A camera cradle tilts on a robot's deck, driven by a standard servo lying on its side. This bracket carries servo and far pivot. Origin on the tilt axis; x right, y forward, z up.

- Deck at z = -13, with M3 threads at (0, -24), (0, 42) and (-14, 42).
- A 12 mm cable hole at (-12.3, -20) stays open. Its rubber grommet is fitted first; the rim, 16 mm across, stands 2 mm high on the deck.
- Servo: its ears seat on a face at x = 10.4, with M3 holes at y = -14.65 and 34.85, z = ±5. The body spans x = -16.3 to 20.4, y = -10.1 to 30.3, z = ±10.
- Pivot screw: M3 on the axis, entering from the left; its shoulder seats at x = -24.2.
- The cradle's cheeks swing at x = ±27.
- Load: 50 N sideways on the camera, 35 mm above the axis.
- 150 a year.

Servo and pivot must share one axis, so one folded piece holds both. 5052 sheet, 2.5 mm thick, is laser-cut and folded; the pivot and servo holes are then drilled in a jig, so that folding errors don't move the axis.

The floor lies flat on the deck and ends 0.5 mm below the servo. Two 8 mm posts rise at the servo's ends, 40.9 mm apart round its 40.4 mm body. On the left a round-topped upstand takes a press nut for the pivot screw. Behind, the floor narrows to a tail that reaches the rear screw and leaves the cable hole open. The tail's left edge lies at x = -3.8 (`BASE_TAIL_X`), which clears the grommet's rim by 0.5 mm and leaves 2.1 mm of metal beside the screw hole. The rim reaches x = -4.3, so a tail out to x = -5 would land on it by 0.7 mm.

The knock's moment, 50 x 35 N mm, becomes 32 N up and down at cheeks 54 mm apart. The rear post lies nearer the axis and takes 71% of the load: 0.71 x (50 x 5 + 32 x 18) / 4.8 is about 122 MPa at its lower hole, about two thirds of the typical 190 MPa yield.

CAD program (build123d, mm):

```python
"""Tilt base. The origin lies on the tilt axis."""

from build123d import *

CLEAR = {3: 3.4, 4: 4.5}  # clearance holes, ISO 273 medium
CLINCH_HOLE = {3: 4.2, 4: 5.4, 5: 6.4}  # for self-clinching nuts and standoffs
SHEET_T = 2.5  # also the inside radius of its bends
DECK_Z = 87
BUSH_FLANGE_T = 2
TILT_Z = 100
SERVO_L = 40.4
SERVO_AXIS = 10.1
SERVO_HOLE_PITCH = (49.5, 10)
HORN_TOP = 16.6
SERVO_MID = SERVO_L / 2 - SERVO_AXIS
SERVO_SCREWS = [(SERVO_MID + a * SERVO_HOLE_PITCH[0] / 2, b * SERVO_HOLE_PITCH[1] / 2) for a in (-1, 1) for b in (-1, 1)]
CHEEK_X = 27
EAR_X = CHEEK_X - HORN_TOP
PIVOT_PLAY = 0.8
UPSTAND_X, UPSTAND_R = -CHEEK_X + BUSH_FLANGE_T + PIVOT_PLAY, 8
BASE_T, BASE_FROM, BASE_TO, BASE_TAIL_X, EAR_POST_W, EAR_POST_TOP = SHEET_T, -29, 47, -3.8, 8, 9  # the tail clears the grommet's rim by 0.5
BASE_SCREWS = [(0, -24), (0, 42), (-14, 42)]


def span(x0, x1, y0, y1, radius=0, mode=Mode.ADD):
    """A rectangle by its limits, in the open sketch."""
    with Locations(((x0 + x1) / 2, (y0 + y1) / 2)):
        if radius:
            return RectangleRounded(abs(x1 - x0), abs(y1 - y0), radius, mode=mode)
        return Rectangle(abs(x1 - x0), abs(y1 - y0), mode=mode)


def folded(corners, thickness, radius):
    """Section of a bent sheet whose middle line runs through the corners."""
    with BuildSketch() as section:
        with BuildLine():
            FilletPolyline(*corners, radius=radius + thickness / 2)
        trace(line_width=thickness)
    return section.sketch


BASE_Z = DECK_Z - TILT_Z
BASE_EDGES = (UPSTAND_X + 2 * BASE_T, EAR_X - 2 * BASE_T)  # where its bends begin
EAR_POSTS = [SERVO_MID + end * (SERVO_L + 0.5 + EAR_POST_W) / 2 for end in (-1, 1)]


def base_floor():
    with BuildSketch() as floor:
        span(*BASE_EDGES, -UPSTAND_R, BASE_TO)
        span(BASE_TAIL_X, BASE_EDGES[1], BASE_FROM, 0)
        ends = floor.vertices().group_by(Axis.Y)
        fillet(ends[0] + ends[-1], 3)
        with Locations(*BASE_SCREWS):
            Circle(CLEAR[3] / 2, mode=Mode.SUBTRACT)
    return floor.sketch


def base_posts():
    """The two posts for the servo's ears, above their bend, by y and z."""
    with BuildSketch() as posts:
        for y in EAR_POSTS:
            span(y - EAR_POST_W / 2, y + EAR_POST_W / 2, BASE_Z + 2 * BASE_T, EAR_POST_TOP)
        fillet(posts.vertices().group_by(Axis.Y)[-1], 3)
    return posts.sketch


def base_upstand():
    with BuildSketch() as upstand:
        span(-UPSTAND_R, UPSTAND_R, BASE_Z + 2 * BASE_T, 0)
        Circle(UPSTAND_R)
    return upstand.sketch


t, z = BASE_T, BASE_Z + BASE_T / 2
with BuildPart() as base:
    extrude(Plane.XY.offset(BASE_Z) * base_floor(), t)
    extrude(Plane.YZ.offset(EAR_X - t) * base_posts(), t)
    extrude(Plane.YZ.offset(UPSTAND_X) * base_upstand(), t)
    for x, inward, y, width in [(UPSTAND_X + t / 2, 1, 0, 2 * UPSTAND_R)] + [(EAR_X - t / 2, -1, y, EAR_POST_W) for y in EAR_POSTS]:
        extrude(Plane.XZ.offset(-y) * folded([(x + inward * 2 * t, z), (x, z), (x, z + 2 * t)], t, t), width / 2, both=True)
    with Locations(Plane.YZ.offset(EAR_X)):
        with Locations(*SERVO_SCREWS):
            Hole(CLEAR[3] / 2, t)
    with Locations(Plane.YZ.offset(UPSTAND_X)):
        Hole(CLINCH_HOLE[3] / 2, t)

result = base.part
```
